- Closes the bottom of a motor mount on a flying toy and holds the motor up in it; must come off for repair.
- Datum: motor axis at the joint with the mount; z up, x away from the arm, mm.
- Motor: 7 across, from z 6.4 down to -9.6. Its end plate is recessed inside the can's rim and must not carry load.
- Mount: 9.1 across at the joint. Catches at y ±4.95 are 1.6 wide, with flat tops at z 2.6 and slopes below.
- Two 0.8 leads leave the motor's bottom and enter the arm's channel, 1.7 wide, on the -x side.
- The ground may be as near as z -18.5, and the cap should clear it.
- Crashes drive the 2.65 g motor downwards.
- 800,000 a year.

The cap must snap on, survive crashes and come off again, which points to polypropylene, injection moulded.

Two loops, 0.8 mm thick, close over the catches. They overlap them by 0.35 mm, and notches in the wall free their legs for 4.6 mm. The strain is about 1.5 x 0.8 x 0.35 / 4.6² = 2%, which polypropylene stands many times.

Inside, six ribs on a 6.9 mm bore grip the lower end of the can. A narrow seat at z -9.6 carries the can by its rim, so a crash does not push on the end plate. Some 4 mm of room below lets the leads turn. They go up a duct on the arm's side that reaches 6 mm from the axis.

The cap is 14.4 mm deep, with a 0.75 mm floor and a rounded bottom, and stays 4.1 mm off the ground.

The model, in CadQuery:

```python
"""Pod cap. The bottom of a pod. It grips the can, carries it by its rim and snaps over the cup's catches."""

import math
import cadquery as cq

DRAFT = 1  # degrees on moulded walls, half of it on ribs
PLAY = 0.2  # between mouldings that slide together
CHANNEL_W = 1.7
MOTOR_D = 7
MOTOR_L = 16
MOTOR_FACE = 6.4
CUP_D = 9.1
CRUSH_BORE, CRUSH_RIBS, CRUSH_W, CRUSH_L = MOTOR_D - 0.1, 6, 1, 5  # crush ribs in cup and cap grip the can, tightest at its ends
CAP_D, CAP_L, CAP_WALL, CAP_END_R = 8.9, 14.4, 0.75, 2.4
DUCT_OUT = 6  # the rib that takes the leads up beside the can
CATCH_W = 1.6
CATCH_TOP = 2.6
LOOP_W, LOOP_IN, LOOP_T, LOOP_H, LOOP_ROOT = 3.6, 4.6, 0.8, 3.7, 1.6
LOOP_FREE = 1.8


def drafted(x, y, z, length, width, height, draft=DRAFT):
    """A block centred on x, y that rises from z (or hangs, if height is negative) and narrows by its draft."""
    block = cq.Workplane("XY").rect(length, width).extrude(abs(height), taper=draft)
    if height < 0:
        block = block.rotate((0, 0, 0), (1, 0, 0), 180)
    return block.translate((x, y, z))


def turned(points, corner, radius):
    """A body turned about Z from a profile of (r, z) points, with one corner rounded."""
    profile = (
        cq.Sketch()
        .polygon([*points, points[0]])
        .vertices(cq.selectors.NearestToPointSelector((*corner, 0)))
        .fillet(radius)
        .reset()
    )
    return cq.Workplane("XZ").placeSketch(profile).revolve(360, (0, 0, 0), (0, 1, 0))


def crush_ribs(end, way):
    """Ribs round the can that are tightest at its end, and run out upward (way 1) or downward."""
    section = [(CUP_D / 2, CRUSH_L + 0.9), (MOTOR_D / 2 + 0.18, CRUSH_L + 0.9), (MOTOR_D / 2, CRUSH_L), (CRUSH_BORE / 2, 0), (CUP_D / 2, 0)]
    rib = (
        cq.Workplane("XZ")
        .polyline([(r, end + way * z) for r, z in section])
        .close()
        .revolve(math.degrees(2 * CRUSH_W / CRUSH_BORE), (0, 0, 0), (0, 1, 0))
    )
    ribs = cq.Workplane("XY")
    for k in range(CRUSH_RIBS):
        angle = (k + 0.5) * 360 / CRUSH_RIBS - math.degrees(CRUSH_W / CRUSH_BORE)
        ribs = ribs.add(rib.rotate((0, 0, 0), (0, 0, 1), angle))
    return ribs.combine()


def cap_room():
    """The seat and the ribs for the can, the room under it and the duct for its leads."""
    seat, floor = MOTOR_FACE - MOTOR_L, CAP_WALL - CAP_L
    corner = (MOTOR_D / 2 - 0.7, floor)
    points = [(0, 0), (0, floor), corner, (MOTOR_D / 2 - 0.5, seat), (MOTOR_D / 2 + 0.08, seat), (MOTOR_D / 2 + 0.17, -0.3), (MOTOR_D / 2 + 0.3, 0)]
    return turned(points, corner, CAP_END_R - CAP_WALL).cut(crush_ribs(seat, 1)).union(duct(CAP_WALL))


def duct(inset=0.0):
    length, width, deep = DUCT_OUT - inset, CHANNEL_W + 2 * (CAP_WALL + 0.1 - inset), CAP_L - inset
    rib = drafted(-length / 2, 0, 0, length, width, -deep + 0.1, draft=DRAFT / 2)
    return rib.faces("<Z").edges("<X").fillet(CAP_END_R + 0.8 - inset)


def loop_window(side):
    """The opening in one of the cap's loops."""
    return drafted(0, side * (LOOP_IN + 0.95), -LOOP_FREE, CATCH_W + 2 * PLAY + 0.04, 2, CATCH_TOP + PLAY + LOOP_FREE, draft=DRAFT / 2)


def loop_relief(side):
    """The notch in the cap's wall that frees a loop's legs."""
    return drafted(0, side * LOOP_IN, 0, LOOP_W + 3 * PLAY, 4, -LOOP_FREE)


end_corner = (CAP_D / 2 - 0.75, -CAP_L)
cap = turned(
    [(0, 0), (0, -CAP_L), end_corner, (CAP_D / 2 - 0.13, MOTOR_FACE - MOTOR_L - 0.5), (CAP_D / 2, 0)],
    end_corner,
    CAP_END_R,
).union(duct())
leg = (LOOP_W - CATCH_W - 2 * PLAY) / 2
for side in (-1, 1):
    cap = (
        cap.cut(loop_relief(side))
        .union(drafted(0, side * (LOOP_IN + LOOP_T / 2), -LOOP_FREE, LOOP_W, LOOP_T, LOOP_H + LOOP_FREE, draft=DRAFT / 2))
        .cut(loop_window(side))
    )
    for x in (-1, 1):
        cap = cap.union(drafted(x * (LOOP_W - leg) / 2, side * (LOOP_IN + LOOP_T - 0.8), -LOOP_FREE, leg, 1.6, -LOOP_ROOT, draft=DRAFT / 2))
cap = cap.cut(cap_room())

result = cap
```
